A gloved finger starts a plasma torch by pressing this part up into the handle. Distances count from its pivot, back toward the lead and up toward the handle's axis. It turns by 3.5° in two 3.3 mm blind bores, whose floors lie 6.6 mm either side of the middle, and passes a slot 8.6 mm wide that runs from 5.5 mm ahead to 49 mm back, in a wall whose inside lies 2 mm down; it must rest there by itself. A switch's plunger, 22.2 mm back, ends 0.8 mm up and needs 1.1 mm of push. A rib in the handle, 46.5 mm back with its edge 2.3 mm up, ends the stroke. A spring with a 3.8 mm bore presses down with 8 N, 11 mm back, from a seat 11.5 mm up. A guard lies 42 mm below the pivot, and the finger needs 25 mm above it. 4,000 a year.

Lever, pivot and stops can be one moulding, so I use PA6 with 30% glass, in a flame-retardant grade because an arc burns nearby.

The body is 8 mm wide, with 0.3 mm of room each side in the slot. Its own 3 mm pins reach 6.3 mm out from the middle, so no separate axle is needed. The lever is 52 mm long, and its tail catches inside the handle behind the slot's end, which sets the rest position. Each release knocks the tail against the wall, and glass-filled nylon cracks from a sharp inner corner. The tail's inner corner therefore has a 0.5 mm radius, which still leaves 1 mm to the slot's end.

A pad on its back just meets the plunger. At 3.5° it rises by 22.2 x tan 3.5° = 1.36 mm, over the 1.1 mm needed. There the lever's flat back, 0.5 mm below the pivot at rest, meets the rib: 46.5 x tan 3.5° - 0.5 = 2.3 mm up. A 3.2 mm post centres the spring.

The finger's face reaches 13 mm below the pivot, which leaves 29 mm to the guard. Pockets from both sides leave a 2 mm web, so the thick outline doesn't sink. The mould parts through the middle.

CAD program (FreeCAD, mm):

```python
"""Trigger. The origin is the middle of its pivot: z runs along the pivot, -x back toward the lead and y up.

Its tail rests inside the handle, and the pad on its back lifts the switch's plunger by 1.4.
The places in the constants count from the handle's lead end (x) and its axis (y), but PLUNGER_X from the switch's middle.
"""

import FreeCAD as App
import Part
from FreeCAD import Vector
from math import cos, radians, tan

GRIP_WALL = 2.2
POD_Y = -25.2
TRIGGER_PIVOT = (120, -21)
TRIGGER_TOP = -21.5
TRIGGER_HALF = 4
TRIGGER_PAD = 1.3
TRIGGER_L = 52
TRIGGER_PIN = 3
TRIGGER_SPRING_X = 109
MICROSWITCH_AT = (95, -13)
PLUNGER_X = 2.8
Y, Z = Vector(0, 1, 0), Vector(0, 0, 1)


def outline(points, z, inset=0):
    """A closed outline at height z, counterclockwise and moved inwards by inset; a corner (x, y, r) is rounded to r."""
    corners = [Vector(p[0], p[1], z) for p in points]
    path = []
    for i, p in enumerate(points):
        before = (corners[i] - corners[i - 1]).normalize()
        after = (corners[(i + 1) % len(corners)] - corners[i]).normalize()
        n1, n2 = Z.cross(before), Z.cross(after)
        corner = corners[i] + (n1 + n2) * (inset / (1 + n1.dot(n2)))
        if len(p) == 3:
            convex = before.cross(after).z > 0
            r = p[2] - inset if convex else p[2] + inset
            half_turn = before.getAngle(after) / 2
            setback = r * tan(half_turn)
            inwards = (after - before).normalize()
            path.append((corner - before * setback,
                         corner + inwards * (r / cos(half_turn) - r),
                         corner + after * setback))
        else:
            path.append((corner,))

    edges = []
    for i, p in enumerate(path):
        edges.append(Part.LineSegment(path[i - 1][-1], p[0]).toShape())
        if len(p) == 3:
            edges.append(Part.Arc(*p).toShape())
    return Part.Wire(edges)


def prism(points, start, end, draft):
    """Extrudes an outline along z, narrowing by draft degrees."""
    inset = abs(end - start) * tan(radians(draft))
    return Part.makeLoft([outline(points, start), outline(points, end, inset)], True, True)


top, rest = TRIGGER_TOP - TRIGGER_PIVOT[1], POD_Y + GRIP_WALL + 0.1 - TRIGGER_PIVOT[1]
x = MICROSWITCH_AT[0] + PLUNGER_X - TRIGGER_PIVOT[0]
pad = [(x + 3, top, 1), (x + 2, top + TRIGGER_PAD), (x - 2, top + TRIGGER_PAD), (x - 3, top, 1)]

# The inner corner of the tail is rounded to 0.5 at mid-plane, against cracks from the knock of each release; the draft opens it into a cone
half = prism([(4, 2, 3), (-4, 2, 2), (-6, top, 1), *pad, (-TRIGGER_L, top), (-TRIGGER_L, rest), (-47.5, rest, 0.5),
              (-47, -13, 2), (-28, -9, 30), (4, -7, 3)], 0, TRIGGER_HALF, draft=1)
half = half.cut(prism([(2, -2.1), (-45, -2.1), (-45, -10), (-28, -7), (2, -5)], TRIGGER_HALF, 1, draft=1))

pin_end = TRIGGER_HALF + 2.3
pin = Part.makeCylinder(TRIGGER_PIN / 2, 2 * pin_end, Vector(0, 0, -pin_end), Z)
spring_boss = Part.makeCylinder(3.2 / 2, 3, Vector(TRIGGER_SPRING_X - TRIGGER_PIVOT[0], top - 0.5, 0), Y)

body = half.fuse(half.mirror(Vector(0, 0, 0), Z)).removeSplitter()
result = body.multiFuse([pin, spring_boss]).removeSplitter()
Part.show(result)
```
